- Joins a toy drone's propeller to its rotor shaft. The propeller must come off with a small screwdriver; the adaptor stays.
- Heights from the adaptor's foot, which rests on a loose brass sleeve of 2.5 mm outside and 1.7 mm bore.
- Shaft: 1.5 mm up to height 1.5, then a knurled neck, 1.35 mm under the knurl and 1.45 mm over it, ending at 5.2.
- Propeller hub: its foot is at 2.5, and its bore narrows from 3.29 mm there to 3.13 mm at 11.5. A 1.4 mm screw comes in through one side of it at height 7.
- Up to height 3.3 it turns inside a fixed hole of 7.4 mm.
- Loads: 5 mN m, 0.5 N of lift.
- 300,000 a year.

This is a stepped peg: the shaft enters from below, the propeller from above, and one screw crosses between them.

A collar of 4.6 mm, 2.5 mm high, carries the propeller's foot and clears the fixed hole by 1.4 mm a side. Above it the peg tapers from 3.19 to 3.04 mm, like the propeller's bore, so there is about 0.05 mm of room all the way up. It ends at 11 mm with a chamfer.

The bore is stepped like the shaft, 1.45 mm and then 1.30 mm, and presses on both. It stops at 5.5 mm. The cross hole begins at 6.45 mm, so solid material separates the screw from the steel.

The 1.1 mm cross hole runs right through, and the screw cuts its thread in it. The screw passes the propeller's hub on one side only, so torque loads it there with about 5 / 1.56 = 3.2 N.

Moulded acetal takes the press fit and repeated screwing without cracking; a slide forms the cross hole.

The part in FreeCAD (millimetres):

```python
"""Propeller adaptor."""

import math
import FreeCAD as App
import Part
from FreeCAD import Vector

DRAFT = 0.6
SMALL_PILOT = 1.1
GEAR_Z = -12.8
SHAFT_D = 1.5
SHAFT_L = 30
SHAFT_TIP, SHAFT_TIP_L = 1.35, 3.7  # the shaft's neck under its knurl, which rises to 1.45
BUSH_FLANGE_T = 0.5
CARRIER_HALF = 7
PRESS = 0.05
SPACER_L = 4.5
SPACER_Z = CARRIER_HALF + BUSH_FLANGE_T
ADAPTOR_Z, ADAPTOR_D, ADAPTOR_L, COLLAR_D, COLLAR_L = SPACER_Z + SPACER_L, 3.2, 11, 4.6, 2.5
CROSS_SCREW_Z = 19


def pin(d, start, end, draft=DRAFT):
    """A boss or cored hole along z, d across at start and widening by its draft toward end."""
    length = abs(end - start)
    wide = d / 2 + length * math.tan(math.radians(draft))
    return Part.makeCone(d / 2, wide, length, Vector(0, 0, start), Vector(0, 0, end - start))


def bore(d, start, end):
    """A seat or short hole along z, without draft."""
    return Part.makeCylinder(d / 2, abs(end - start), Vector(0, 0, min(start, end)))


def lead_in(d, z, way, size=0.3):
    """Chamfers the mouth at z of a hole that runs from there in the direction way."""
    return Part.makeCone(d / 2 + size, d / 2, size, Vector(0, 0, z), Vector(0, 0, way))


depth = GEAR_Z + SHAFT_L - ADAPTOR_Z + 0.3
adaptor = pin(COLLAR_D, 0, COLLAR_L)
adaptor = adaptor.fuse(pin(ADAPTOR_D - 0.16, ADAPTOR_L, COLLAR_L, draft=0.5)).removeSplitter()
top = [e for e in adaptor.Edges if abs(e.CenterOfMass.z - ADAPTOR_L) < 0.01]
adaptor = adaptor.makeChamfer(0.3, top)
adaptor = adaptor.cut(bore(SHAFT_D - PRESS, 0, depth - SHAFT_TIP_L))
adaptor = adaptor.cut(bore(SHAFT_TIP - PRESS, 0, depth))
adaptor = adaptor.cut(lead_in(SHAFT_D - PRESS, 0, 1, 0.2))
cross = Part.makeCylinder(SMALL_PILOT / 2, 2 * ADAPTOR_D,
                          Vector(0, ADAPTOR_D, CROSS_SCREW_Z - ADAPTOR_Z), Vector(0, -1, 0))
adaptor = adaptor.cut(cross).removeSplitter()

result = adaptor
Part.show(result)
```
